Each of a robot's three belt drives has an idler pulley that turns on a fixed pin, held at one end only. Please design the pin; at three per robot we need 1,200 a year.

Datum: underside of the aluminium slide that holds it.

- The slide is 6 mm thick with a reamed 5 mm hole. It moves on a flat surface, so nothing may stand out below.
- Two 685 bearings (5 x 11 x 5, inner ring 6.9 mm across) sit at 7 to 12 and 20 to 25 mm, with a spacer between their inner rings.
- A DIN 6799 clip of size 3.2, 0.6 mm thick, keeps them on.
- A carriage passes 40 mm above the datum.

The belt's middle is at 16 mm. It pulls with 80 N at rest and up to 270 N at the drive's peak force. The pulley comes off for a belt change, the pin stays in.

The pin is a short cantilever. At the slide's face the peak load bends it with 270 x 10 = 2,700 N mm. On 5.03 mm of diameter that is 2,700 / 12.5 = 216 MPa. Quenched and tempered 42CrMo4 bears this with ample margin, and needs no hardening after turning.

All diameters share one axis, so the pin is turned from bar in one chucking and parted off.

- **Press end:** 5.03 mm in the 5 mm hole, with a tapered lead-in. It ends 0.2 mm above the slide's underside.
- **Collar:** 6.8 mm across and 1 mm high. It sets the first bearing at 7 mm and touches only the inner ring.
- **Journal:** 4.99 mm, so the bearings slide on and off by hand.
- **Groove:** 3.2 mm across and 0.65 wide, starting at 25.1 mm, which leaves the bearings 0.1 to 0.15 mm of play.
- **Top:** at 27.5 mm, well below the carriage.

CAD program (FreeCAD, mm):

```python
"""Idler pin."""

import FreeCAD as App
import Part
from FreeCAD import Vector

PULLEY_FOOT = 7
PULLEY_FLANGE = 1
PULLEY_FACE = 16
PULLEY_TOP = PULLEY_FOOT + PULLEY_FACE + 2 * PULLEY_FLANGE
SLIDE_T = 6
PIN_PRESS, PIN_JOURNAL, PIN_COLLAR, PIN_FOOT, PIN_TOP, PIN_LEAD = 5.03, 4.99, 6.8, 0.2, 27.5, (0.4, 0.8)
CLIP_GROOVE = 3.2
CLIP_SLOT = 0.65
CLIP_AT = PULLEY_TOP + 0.1


def spun(outline):
    """Revolves an outline in (radius, z) about Z."""
    points = [Vector(r, 0, z) for r, z in outline]
    face = Part.Face(Part.makePolygon(points + points[:1]))
    return face.revolve(Vector(0, 0, 0), Vector(0, 0, 1), 360)


PIN_PROFILE = [(0, PIN_FOOT), (PIN_PRESS / 2 - PIN_LEAD[0], PIN_FOOT), (PIN_PRESS / 2, PIN_FOOT + PIN_LEAD[1]), (PIN_PRESS / 2, SLIDE_T), (PIN_COLLAR / 2, SLIDE_T), (PIN_COLLAR / 2, PULLEY_FOOT),
               (PIN_JOURNAL / 2, PULLEY_FOOT), (PIN_JOURNAL / 2, CLIP_AT), (CLIP_GROOVE / 2, CLIP_AT), (CLIP_GROOVE / 2, CLIP_AT + CLIP_SLOT), (PIN_JOURNAL / 2, CLIP_AT + CLIP_SLOT),
               (PIN_JOURNAL / 2, PIN_TOP - PIN_LEAD[0]), (PIN_JOURNAL / 2 - PIN_LEAD[0], PIN_TOP), (0, PIN_TOP)]

result = spun(PIN_PROFILE)
Part.show(result)
```
